We need a folding propeller blade for a crop-spraying drone. Two of them make a 762 mm rotor with 229 mm of pitch, turning anticlockwise seen from above at up to 4,300 rpm and lifting 115 N together.

Measure from the pivot, which is 35 mm from the shaft. The blade turns there on a 14 mm steel bush, between two plastic washers of 24 mm that leave 6 mm for its root. The hub has a flat face 20.3 mm inward of the pivot, and the root must pass it when the blade folds by 90° either way.

It flies wet, in spray and rain, up to 40 °C. Owners break blades and buy spares, so it must be cheap and repeat well in weight. 1,600 a year go into new craft.

Repeatable weight and a low price point to injection moulding. I choose PBT with 30% glass: nylon takes up water and softens, and this blade works wet.

The root is an eye, 40 mm across and 6 mm thick, round toward the hub, with a 14.1 mm bore. It clears the hub's face by 0.3 mm. The blade weighs about 88 g with its centre 160 mm from the shaft, so it pulls 0.088 x 450² x 0.160 = 2.85 kN. Across the eye that is 2,850 / (25.9 x 6) = 18 MPa on average, and perhaps 60 MPa at the edge of the hole.

The chord grows to 64 mm at 100 mm from the pivot and falls to 19 mm at the tip; the thickness goes from about 6 to 1.5 mm. The twist follows the 229 mm pitch from 100 mm outward and flattens toward the eye. The root tapers into the blade and vanishes in it by 48 mm from the pivot. At the taper's front edge the blade's underside lies only 0.9 mm below the middle plane there, so the taper ends 1.5 mm thick; at 3 mm its lower front corner would leave a sharp step of 0.6 mm. The thickness is there against flutter, which I expect from about 4,500 rpm when hot. That is a thin margin, to be tested.

The part in CadQuery (millimetres):

```python
"""Blade CCW."""

import math
import cadquery as cq


def cos(angle):
    return math.cos(math.radians(angle))


def tan(angle):
    return math.tan(math.radians(angle))


PROP_D, PROP_PITCH = 762, 229
PIVOT_R, ROOT_R, ROOT_T, ROOT_L, ROOT_BORE, ROOT_DRAFT = 35, 20, 6, 14, 14.1, 1  # the eye bears twice the 2.85 kN of full speed
CUFF_END, CUFF_W, CUFF_T = 48, 12, 1.5  # the root runs out inside the blade; 3 thick, its lower front corner would stand out by 0.6 mm
TRAILING_EDGE, CAMBER = 0.6, 0.03
BLADE = [(11, 35, 5.5, 0.46, 0), (28, 39, 5.7, 0.44, 0.1), (48, 48, 6, 0.38, 0.55), (72, 58, 6, 0.34, 0.9), (100, 64, 5.9, 0.33, 1),
         (145, 59, 5.1, 0.34, 1), (195, 51, 4.2, 0.35, 1), (245, 43, 3.3, 0.36, 1), (290, 35, 2.5, 0.36, 1), (325, 28, 1.9, 0.34, 1),
         (PROP_D / 2 - PIVOT_R, 19, 1.5, 0.2, 1)]


def blade_slope(x, share):
    """Rise of the chord: the helix of the propeller's pitch, flattened toward the root."""
    return share * PROP_PITCH / (2 * math.pi * (PIVOT_R + x))


def camber_line(x, chord, ahead, share, c):
    """Y and Z of a section's middle line, at the share c of its chord from the leading edge."""
    slope = blade_slope(x, share)
    y = (ahead - c) * chord / math.hypot(1, slope)
    return y, slope * y + 4 * CAMBER * share * chord * c * (1 - c)


def aerofoil(x, chord, thick, ahead, share):
    """A cambered four-digit section across the blade; its leading edge looks to +Y."""

    def point(c, side):
        form = 2.969 * math.sqrt(c) - 1.26 * c - 3.516 * c ** 2 + 2.843 * c ** 3 - 1.036 * c ** 4
        y, z = camber_line(x, chord, ahead, share, c)
        return cq.Vector(x, y, z + side * (form * (thick - 0.3 * TRAILING_EDGE) + c * TRAILING_EDGE) / 2)

    steps = [1 - cos(a) for a in range(10, 91, 10)]
    points = [*(point(c, 1) for c in reversed(steps)), point(0, 0), *(point(c, -1) for c in steps)]
    return cq.Wire.assembleEdges([
        cq.Edge.makeSpline(points, parameters=list(range(len(points)))),
        cq.Edge.makeLine(points[-1], points[0]),
    ])


def root_section(x, width, thick):
    """Across the root, drafted both ways from the parting."""
    edge = width / 2 - thick / 2 * tan(ROOT_DRAFT)
    half = [(edge, -thick / 2), (width / 2, 0), (edge, thick / 2)]
    return cq.Wire.makePolygon([cq.Vector(x, s * y, s * z) for s in (1, -1) for y, z in half], close=True)


def make_blade_ccw():
    sections = [aerofoil(*row) for row in BLADE]
    cuff = [root_section(0, 2 * ROOT_R, ROOT_T), root_section(ROOT_L, 2 * ROOT_R, ROOT_T), root_section(CUFF_END, CUFF_W, CUFF_T)]
    edge = ROOT_R - ROOT_T / 2 * tan(ROOT_DRAFT)
    bore = cq.Workplane("XY").circle(ROOT_BORE / 2).extrude(ROOT_T, both=True)
    return (
        cq.Workplane("YZ")
        .polyline([(0, -ROOT_T / 2), (edge, -ROOT_T / 2), (ROOT_R, 0), (edge, ROOT_T / 2), (0, ROOT_T / 2)])
        .close()
        .revolve(180, (0, 0), (0, 1))
        .union(cq.Workplane(obj=cq.Solid.makeLoft(cuff, True)))
        .union(cq.Workplane(obj=cq.Solid.makeLoft(sections)))
        .cut(bore)
    )


result = make_blade_ccw()
```
